Sealed microplates at 70 °C fog when their seals are cooler than the samples. In our incubator a warm plate in the lid, facing down, prevents this. Design that plate.

Datum: its centre, y rearward.

- The wells below it sweep x ±90 and y −64 to 46, with an air gap of at least 14 mm.
- The lid has seven bosses with M3 threads at (±86, −68), (±86, 0), (±86, 68) and (0, 68). An insulating washer, 8 mm wide, sits on each.
- Two 5 mm studs at (±29.5, −79.5) guide the front edge.
- A film heater, 158 × 122 mm and 40 W, is bonded to the back.
- A sensor block on the back takes M2 screws from below at (±6.5, ±6.5).

Room: 210 mm wide, and back to y = 85. The lid swings through 90°. The underside is wiped with 70% ethanol. 2,000 a year.

Heat must spread sideways from the film and then cross an air gap to the seals. Aluminium sheet does the first. Black anodising helps with the second, since it radiates far better than bare metal.

The plate is laser-cut to 190 × 153 mm with 7 mm corners. That covers the wells' whole sweep and leaves 0.5 mm between the front edge and the two studs.

At 3 mm it weighs 0.24 kg, which keeps the lid light to lift. Heating it by 50 K takes 0.24 × 0.9 × 50 = 10.8 kJ, or 4.5 minutes at 40 W without losses.

All screws enter from below and are countersunk, so the face that users wipe is flat. An M3 head needs 1.65 mm of the thickness and leaves 1.35 mm under it. The seven M3 holes are 3.4 mm wide and lie outside the heater's area; the four M2 holes for the sensor block are in the middle.

CAD program (CadQuery, mm):

```python
"""Lid plate."""

import cadquery as cq

LID_PLATE = (190, 153, 3)
LID_PLATE_R = 7
LID_PLATE_SCREWS = [(x, y) for x in (-86, 86) for y in (-68, 0, 68)] + [(0, 68)]
CLAMP_SCREWS = [(x, y) for x in (-6.5, 6.5) for y in (-6.5, 6.5)]
SUNK = {2: (2.4, 4.5), 2.5: (2.9, 5.6), 3: (3.4, 6.7), 4: (4.5, 9)}  # clearance hole and ISO 10642 head

# Seen from below: y is kept, x runs the other way (both screw patterns are symmetric in x)
underside = cq.Workplane(cq.Plane(origin=(0, 0, 0), xDir=(-1, 0, 0), normal=(0, 0, -1)))

plate = (
    cq.Workplane("XY")
    .rect(*LID_PLATE[:2])
    .extrude(LID_PLATE[2])
    .edges("|Z")
    .fillet(LID_PLATE_R)
    .copyWorkplane(underside)
    .pushPoints(LID_PLATE_SCREWS)
    .cskHole(*SUNK[3], 90)
    .copyWorkplane(underside)
    .pushPoints(CLAMP_SCREWS)
    .cskHole(*SUNK[2], 90)
)

result = plate
```
